A 5 t hand chain hoist hangs from one hook and lifts with another, so 6,000 are needed a year; each carries 49 kN, and 73.6 kN without lasting set in the proof test. The seat is to be 63 mm across, for slings, shackles, and rings and bars 25 mm thick, and the shank must swivel in a split housing with a 28.4 mm bore through a 13.5 mm lip and, behind it, a pocket 40 mm in diameter and 12 mm deep, with at most 150 mm from that lip's bearing face to the loaded seat. From the seat's centre, with the shank upward, a sprung latch pivots at (18, 65) on a 6 mm tube; it is a sheet channel 24 mm wide inside, whose back lies 9.5 mm outward of the pivot's axis and ends 47 mm along from it, while its sides run on as a fork and reach 54 mm. It holds a spring coil 6.6 mm long at each side, and must come to rest against the hook.

An overloaded hook should bend open, not snap, so it is drop forged in 42CrMo4 with the grain running round the bowl. The shank is then turned and the hook hardened and tempered.

The 26 mm neck is the smallest section of the shank: 49,050 / 531 = 92 MPa, and 139 MPa at proof load. It is 15 mm long for the 13.5 mm lip. The 38 mm head bears on about 500 mm², or 98 MPa, and turns on that face without a thrust bearing, which keeps the shank short: 136.5 mm from lip to seat.

A bowl under load is stretched most along its inner edge. The steel is therefore gathered there in a rounded rib up to 35 mm thick, which also suits slings, with an 18 mm web outside it. Level with the seat's centre the section is 50 mm deep and has 1,076 mm². Its inner edge lies 31.5 mm from that centre, its neutral axis 49.8 mm and its centroid 53.3 mm, so as a curved beam it bears 49,050 / 1,076 × (1 + 53.3 × 18.3 / (3.5 × 31.5)) = about 450 MPa at the inner edge, and 675 MPa at proof load. The bowl, not the neck, therefore sets the heat treatment: the steel must yield at no less than 750 MPa, which 42CrMo4 reaches in sections up to 40 mm when hardened and tempered.

The latch's lug is 8 mm thick, which leaves 8 mm at each side for a coil, and has a 6.3 mm hole for the tube. A notch in the tip stops the latch from inside, so a slack sling cannot push it outward.

The model, in build123d:

```python
"""Hook."""

import math
from itertools import pairwise
from build123d import *

HOOK_WEB_AT = (-10, -3)
HOOK_WEB_D = 143
HOOK_WEB_T = 18
HOOK_RIB = [  # x, y, direction across, half width, half thickness
    (0, 84, 180, 13, 13), (-1, 72, 172, 13.5, 14), (-7, 58, 150, 13, 15), (-19.5, 42.5, 140, 11.5, 16.5),
    (-34, 24, 148, 10.5, 17.5), (-41.5, 0, 180, 10, 17.5), (-29.5, -29.5, 225, 10, 17.5), (0, -41.5, 270, 10, 17.5),
    (28.5, -28.5, 315, 9, 16), (39, -5, 348, 8, 14), (44, 11, 335, 8, 12.3), (53, 25, 323, 8.5, 10.9), (64, 37, 320, 7, 7)]
COLLAR_Y, NECK_Y, HEAD_Y, HOOK_TOP = 82, 90, 105, 116
HOOK_COLLAR, NECK_D, HEAD_D = 31, 26, 38  # neck and head
LATCH_AT = (18, 65)
LATCH_ANGLE = -60
LUG_T = 8
LATCH_L = 54
LATCH_BACK = 9.5
LATCH_WEB = (3, 47)
NOTCH_R = 3
LEDGE_W, LEDGE_T = 7, 28  # on the hook's tip, under the latch's fork
LUG_HOLE = 6.3
DRAFT = 7


def polar(radius, angle):
    return Vector(radius, 0).rotate(Axis.Z, angle)


def rounded(corners):
    """A face with corners (x, y, radius)."""
    clockwise = sum(a[0] * b[1] - a[1] * b[0] for a, b in pairwise(corners + corners[:1])) < 0
    with BuildSketch() as face:
        Polygon(*[corner[:2] for corner in corners[::-1 if clockwise else 1]], align=None)
        for radius in sorted({corner[2] for corner in corners} - {0}):
            fillet([v for v in face.vertices() if any(r == radius and math.hypot(v.X - x, v.Y - y) < 1e-4 for x, y, r in corners)], radius)
    return face.sketch


def turned(outline, bore=0):
    """A round piece about z from its outline (r, z)."""
    with BuildPart() as piece:
        with BuildSketch(Plane.XZ):
            Polygon((bore / 2, outline[0][1]), *outline, (bore / 2, outline[-1][1]), align=None)
        revolve()
    return piece.part


def drafted(corners, height, edge):
    """A forged pad on z = 0 with draft and a rounded edge."""
    with BuildPart() as pad:
        with BuildSketch():
            add(rounded(corners))
        extrude(amount=height, taper=DRAFT)
        fillet(pad.edges().group_by(Axis.Z)[-1], edge)
    return pad.part


HOOK_SHANK = [(NECK_D / 2, COLLAR_Y - 1), (HOOK_COLLAR / 2, COLLAR_Y + 1), (HOOK_COLLAR / 2, NECK_Y - 1), (NECK_D / 2, NECK_Y),
              (NECK_D / 2, HEAD_Y - 1), (NECK_D / 2 + 1, HEAD_Y), (HEAD_D / 2, HEAD_Y), (HEAD_D / 2, HOOK_TOP - 1), (HEAD_D / 2 - 1, HOOK_TOP)]


def hook_body():
    with BuildPart() as web:
        with BuildSketch(Plane.XZ):
            r, t = HOOK_WEB_D / 2, HOOK_WEB_T / 2
            add(rounded([(0, -t, 0), (r - 1, -t, 6), (r, 0, 0), (r - 1, t, 6), (0, t, 0)]))
        revolve()
    with BuildPart() as hook:
        add(Pos(*HOOK_WEB_AT) * Rot(0, 0, 45) * web.part)
        with BuildSketch():
            Polygon(*[row[:2] for row in HOOK_RIB], (90, 90), align=None)
        extrude(amount=HOOK_WEB_T, both=True, mode=Mode.SUBTRACT)
        for x, y, angle, width, thickness in HOOK_RIB:
            with BuildSketch(Plane((x, y, 0), x_dir=(0, 0, 1), z_dir=polar(1, angle + 90))):
                Ellipse(thickness, width)
        loft()
        x, y, _, _, r = HOOK_RIB[-1]
        with Locations((x, y)):
            Sphere(r + 0.2)
        lug = Pos(*LATCH_AT) * Rot(0, 0, 25) * drafted([(6, 6, 5.5), (-20, 6, 2), (-20, -6, 2), (6, -6, 5.5)], LUG_T / 2, 1)
        near, far = LATCH_L + 1, LATCH_L + 1 + LEDGE_W
        ledge = Pos(*LATCH_AT) * Rot(0, 0, LATCH_ANGLE) * drafted([(near, -6, 3.2), (far, -6, 3.2), (far, 9, 3.2), (near, 9, 3.2)], LEDGE_T / 2, 1.4)
        for pad in (lug, ledge):
            add([pad, mirror(pad, Plane.XY, mode=Mode.PRIVATE)])
    return hook.part


def latch_notch():
    end = LATCH_WEB[1] + NOTCH_R + 0.2
    return Pos(*LATCH_AT) * Rot(0, 0, LATCH_ANGLE) * rounded([(35, -12, 0), (end, -12, 0), (end, LATCH_BACK, NOTCH_R), (35, LATCH_BACK, 0)])


with BuildPart() as hook:
    add(hook_body())
    add(turned(HOOK_SHANK), rotation=(-90, 0, 0))
    extrude(latch_notch(), 20, both=True, mode=Mode.SUBTRACT)
    with Locations(LATCH_AT):
        Hole(LUG_HOLE / 2)

result = hook.part
```
